Spent cases and lead dust must stay out of a low robot chassis, yet its chain and its electronics have to be reached from above. Each has an opening in the 2 mm steel deck, and one design of cover should fit both.

Datum is the opening's centre. The opening is 270 mm across the robot and 148 mm along it. From one long edge a tongue of the deck, 88 mm wide, reaches in to 32 mm from the centre. On the tongue stands a block that must stay in place. It ends 45 mm from the centre and spans 21 mm to one side of the middle and 29 mm to the other. From its long side a knob sticks out to 55 mm from the middle, with 10 mm of height beneath it. At the second opening the whole layout is turned round, but the block's long side stays on the robot's right.

Rails run above the deck, with their inner faces 155 mm to each side and 50 mm of height beneath them. Over the second opening they carry a plate, whose window is only 296 x 174 mm. A hand may lean on the cover with 200 N. Quantity: 300 a year.

The cover is a flat laser-cut plate of 2 mm S235, powder-coated, with its upper edge ground off for the hands. At 302 x 180 mm it laps the opening by 16 mm all round and keeps 4 mm from each rail. Being flat, it can be lifted a few millimetres, drawn clear of the block and slid out sideways under the rail.

A notch 68 mm wide goes round the block and ends 42 mm from the centre. It still laps the tongue by 10 mm on each side and at its end. The notch is symmetrical, so the off-centre block has at least 5 mm beside it whichever way the cover is turned. That lets one part serve both openings.

Eight 5.5 mm holes take M5 screws into nuts in the deck: four are 286 x 90 mm apart, and four in the long edges 140 x 164 mm. All lie within the window of the plate above, so a key reaches them. With 200 N in the middle of the 148 mm span, shared by a strip as wide, the stress is 7,400 / 99 = 75 MPa.

Steel on steel would keep out spent cases but not lead dust. So self-adhesive foam tape, 10 mm wide and 3 mm thick, goes under the whole rim, round the notch too, with holes for the screws. These are tightened until the tape is 2 mm thick, and held by medium threadlocker. Loose, cover and tape are 5 mm thick, which leaves 5 mm beneath the knob to lift them.

Squeezed by a third, soft foam pushes back with about 0.03 N/mm², or 0.6 N/mm along the two long edges together. With only the four outer screws, 286 mm apart, a steady push of that size would bow the cover by 5 x 0.6 x 286⁴ / (384 x 210,000 x 120) = 2 mm, twice the 1 mm of squeeze. The foam's push fades as it swells, so no gap would open, but little squeeze would be left midway and dust could pass. The screws in the long edges cut that span to 140 mm and the bow to 0.1 mm. The deck's designer is asked for their nuts: four more M5 at each opening, 140 mm apart across the robot and 164 mm along it.

CAD program (CadQuery, mm):

```python
"""Hatch."""

import cadquery as cq

SIDES = (-1, 1)
SHEET = 2
CLEAR = {3: 3.4, 4: 4.5, 5: 5.5, 6: 6.6, 8: 9, 10: 11, 12: 12.5}  # ISO 273 clearance holes, the M12 one closer than the standard
HATCH_W, HATCH_L, HATCH_LAP, HATCH_PITCH = 302, 180, 16, 90  # over the electronics and over the drive
HATCH_OFFSET = 65
HATCH_NOTCH = (68, 46)
HATCH_EDGE_PITCH = 140  # of the screws in the long edges, which keep the foam tape squeezed there


def corners(w, l, centre=(0, 0)):
    return [(centre[0] + s * w / 2, centre[1] + t * l / 2) for s in SIDES for t in SIDES]


HATCH_HOLES = corners(HATCH_W - HATCH_LAP, HATCH_PITCH) + corners(HATCH_EDGE_PITCH, HATCH_L - HATCH_LAP)

# Foam tape 10 x 3 is stuck under the whole rim, round the notch too.

notch = (
    cq.Workplane("XY")
    .box(HATCH_NOTCH[0], HATCH_L, SHEET, centered=(True, True, False))
    .edges("|Z")
    .fillet(3)
    .translate((0, HATCH_NOTCH[1] / 2 - HATCH_OFFSET - HATCH_L / 2, 0))
)

hatch = (
    cq.Workplane("XY")
    .box(HATCH_W, HATCH_L, SHEET, centered=(True, True, False))
    .edges("|Z")
    .fillet(10)
    .cut(notch)
    .faces(">Z")
    .workplane(origin=(0, 0, SHEET))
    .pushPoints(HATCH_HOLES)
    .hole(CLEAR[5])
)

result = hatch
```
